- This is the rear half of a toy robot's closed right hand. The front half, which carries the thumb, meets it on a flat plane through the wrist's axis.
- Datum: the forearm's end face on the wrist's axis, Y toward the elbow, X toward the back of the hand.
- The forearm ends in a wall from Y = 0 to Y = 3 with an 8.6 mm bore; it is about 18 mm across there, and its two halves close round whatever passes through.
- An O-ring 7 × 1 at Y = 1.6 brakes the wrist, which turns all round by hand.
- A child may lift the whole toy by one hand: 5 N along Y.
- 200,000 a year, used indoors, and no hollow of the moulding should show.

The forearm closes round the wrist, so the hand can end in half a mushroom stem. An 8.4 mm journal runs in the 8.6 mm bore, and an 11.6 mm head behind the wall holds it. At the ring's groove the whole stem is 7.1 mm thick; 5 N over its 40 mm² is about 0.1 MPa.

ABS, injection moulded, takes colour and cement well. A solid fist 11 mm deep would sink as it cools. Three separate hollows, in the palm, the fingers and the heel of the hand, open to the joint plane, and about 2 mm remains over each. They vanish when the halves close. The hollow in the front half's thumb opens to the joint plane too, but reaches past this half's fingers, which alone would leave a three-cornered hole of about 6 × 4 mm in sight from behind. So this half has a 2 mm thick plate on the joint plane, beside the fingers, that fills out the thumb's outline and covers the hole.

Two 2.5 mm pegs, 3 mm long, line up the front half, and cement holds it, so no screw shows. The fingers step in by 0.6 mm halfway up, and a round crease, a 3.6 mm hole through the curled fingers and a line on the hand give it detail. The main walls lean away from the joint plane, so the mould needs no slide.

The model, in FreeCAD:

```python
"""Fist back right."""

import math
import FreeCAD as App
import Part
from FreeCAD import Vector

DRAFT = 1.0
CORE_DRAFT = 0.6
TALL = 42  # higher than any half shell
PEG_D = 2.5
RING_BORE = 7
RING_GROOVE = 1.3
JOURNAL_R = 4.2
RING_STRETCH = 0.1
LINE_DEPTH = 0.4
STEM_L, STEM_RING, STEM_HEAD_R, STEM_HEAD_T = 3, 1.6, 5.8, 2.5  # the wrist's stem
HAND_OUTLINE = [(-6, -1.6, 1), (11, -1.6, 2.5), (12, -12, 10), (7, -23, 4), (-2.5, -24, 2.5), (-4, -14, 3)]
FINGER_OUTLINE = [(0, -13), (0, -23.2), (-9, -22, 2), (-16.5, -14, 2.5), (-13, -8, 1), (-6, -1.8), (0, -1.8)]
THUMB_OUTLINE = [(-3, -1.7), (-15.5, -2.5, 1.5), (-16.5, -9.5, 1.5), (-9, -11, 2), (-3, -9)]
HAND_HALF, FINGER_HALF, FINGER_STEP, WRIST_R = 11, 9.2, 0.6, 7
GRIP_AT, GRIP_D = (-6.5, -13.5), 3.6
HAND_DIAL_Y, HAND_DIAL_R, HAND_DIAL_X = -10.5, 5, 12.8
HAND_PLATE_LINE, FINGER_CREASE = [(6.4, 0), (7.4, 0), (8.2, -12), (4.4, -25), (3.4, -25), (7.2, -12)], (-6.6, -22.7)
FIST_PEGS = [(6, -7), (3.5, -17.5)]
THUMB_PLATE_T = 2  # of the back half's plate, which closes the hollow in the front half's thumb
HAND_ROOM = [(-3.6, -3.4), (8.8, -3.4), (9.7, -12), (5.3, -21), (-0.8, -21.8), (-2.2, -14)]
FINGER_ROOM = [(-3.8, -20.8), (-8.2, -20), (-14.2, -14), (-12.2, -10.6), (-10.2, -14.6), (-8, -17), (-3.8, -17)]
HEEL_ROOM = [(-5.6, -4.4), (-10.2, -8.4), (-4.6, -10)]


def shape(corners, z, grow=0):
    """A wire at height z through corners (x, y) or (x, y, radius), grown all round by so much."""
    area = sum(a[0] * b[1] - b[0] * a[1] for a, b in zip(corners, corners[1:] + corners[:1]))
    corners = corners if area > 0 else corners[::-1]
    points = [Vector(c[0], c[1], z) for c in corners]
    bends = []  # the start, middle and end of each corner
    for k, corner in enumerate(corners):
        into = (points[k] - points[k - 1]).normalize()
        out = (points[(k + 1) % len(points)] - points[k]).normalize()
        at = points[k] + (into + out).cross(Vector(0, 0, grow)) * (1 / (1 + into.dot(out)))
        radius = corner[2] + grow * math.copysign(1, into.cross(out).z) if len(corner) > 2 else 0
        if radius > 0.1:
            half_turn = into.getAngle(out) / 2
            reach = radius * math.tan(half_turn)
            inward = (out - into).normalize()
            bends.append((at - into * reach, at + inward * (radius / math.cos(half_turn) - radius), at + out * reach))
        else:
            bends.append((at, None, at))
    edges = []
    for k, (start, middle, end) in enumerate(bends):
        if middle is not None:
            edges.append(Part.Arc(start, middle, end).toShape())
        edges.append(Part.LineSegment(end, bends[(k + 1) % len(bends)][0]).toShape())
    return Part.Wire(edges)


def slab(corners, z0, z1, draft=DRAFT, grow=0):
    """An outline drawn from z0 to z1; it narrows on the way by the draft, or widens if that is negative."""
    narrowing = abs(z1 - z0) * math.tan(math.radians(draft))
    return Part.makeLoft([shape(corners, z0, grow), shape(corners, z1, grow - narrowing)], True, True)


def pad(corners, z0, z1, radius, draft=DRAFT):
    """A slab with its top edges rounded."""
    solid = slab(corners, z0, z1, draft)
    return solid.makeFillet(radius, [e for e in solid.Edges if e.CenterOfMass.z > z1 - 0.001])


def turned(profile, axis):
    """A body of revolution about X or Y through (radius, distance along the axis)."""
    points = [Vector(0, 0, -r) + axis * h for r, h in profile]
    return Part.Face(Part.makePolygon(points + points[:1])).revolve(Vector(0, 0, 0), axis, 360)


def peg(at, d, z0, z1, draft=CORE_DRAFT):
    """A round pin or bore of diameter d at z0, which narrows toward z1."""
    length = abs(z1 - z0)
    return Part.makeCone(d / 2, d / 2 - length * math.tan(math.radians(draft)), length,
                         Vector(at[0], at[1], z0), Vector(0, 0, math.copysign(1, z1 - z0)))


def upper(solid):
    """What lies above the parting plane."""
    return solid.common(Part.makeBox(198, 198, TALL, Vector(-99, -99, 0)))


def ring_groove(middle, r=JOURNAL_R, ring=RING_BORE):
    """The profile of a ring's groove in a journal of radius r."""
    start, end = middle - RING_GROOVE / 2, middle + RING_GROOVE / 2
    floor = (ring + RING_STRETCH) / 2
    return [(r, start - 0.03), (floor, start), (floor, end), (r, end + 0.03)]


def stem(r, length):
    """A neck of radius r that ends in a grooved mushroom stem, along +Y."""
    head = length + STEM_L + 0.15
    return turned([(0, -1), (r, -1), (r, length - 0.15), (JOURNAL_R, length - 0.1), *ring_groove(length + STEM_RING), (JOURNAL_R, head),
                   (STEM_HEAD_R, head + 0.05), (STEM_HEAD_R, head + STEM_HEAD_T), (0, head + STEM_HEAD_T + 0.1)], Vector(0, 1, 0))


def fist_rooms():
    """The hollows in the hand, the fingers and the heel of the hand."""
    return [slab(room, 0, top, 2) for room, top in
            ((HAND_ROOM, HAND_HALF - 2), (FINGER_ROOM, FINGER_HALF - 2), (HEEL_ROOM, FINGER_HALF - 2))]


def make_fist_back_right():
    hand_room, *rooms = fist_rooms()
    dial = turned([(0, 9), (HAND_DIAL_R + 0.6, 9), (HAND_DIAL_R, HAND_DIAL_X - 0.5), (HAND_DIAL_R - 1.2, HAND_DIAL_X - 0.45),
                   (HAND_DIAL_R - 1.4, HAND_DIAL_X - 0.1), (0, HAND_DIAL_X)], Vector(1, 0, 0))
    half = pad(HAND_OUTLINE, 0, HAND_HALF, 2.2, 2)
    for solid in (slab(FINGER_OUTLINE, 0, FINGER_HALF / 2, DRAFT),
                  slab(FINGER_OUTLINE, FINGER_HALF / 2, FINGER_HALF, 3, -FINGER_STEP),
                  upper(stem(WRIST_R, 1.6).translated(Vector(0, -1.6, 0))),
                  upper(dial.translated(Vector(0, HAND_DIAL_Y, 0)))):
        half = half.fuse(solid).removeSplitter()
    for cutter in (slab(HAND_PLATE_LINE, HAND_HALF - LINE_DEPTH, TALL, 0), peg(FINGER_CREASE, 1.6, 0, FINGER_HALF, -5)):
        half = half.cut(cutter)
    half = half.removeSplitter()
    half = half.fuse(slab(THUMB_OUTLINE, 0, THUMB_PLATE_T)).removeSplitter()
    for at in FIST_PEGS:
        hand_room = hand_room.cut(peg(at, 3.2, 0, TALL, -CORE_DRAFT))
    for cutter in (hand_room, *rooms, peg(GRIP_AT, GRIP_D, 0, TALL, -DRAFT)):
        half = half.cut(cutter)
    half = half.removeSplitter()
    for at in FIST_PEGS:
        half = half.fuse(peg(at, PEG_D, 0, -3))
    return half.removeSplitter()


result = make_fist_back_right()
Part.show(result)
```
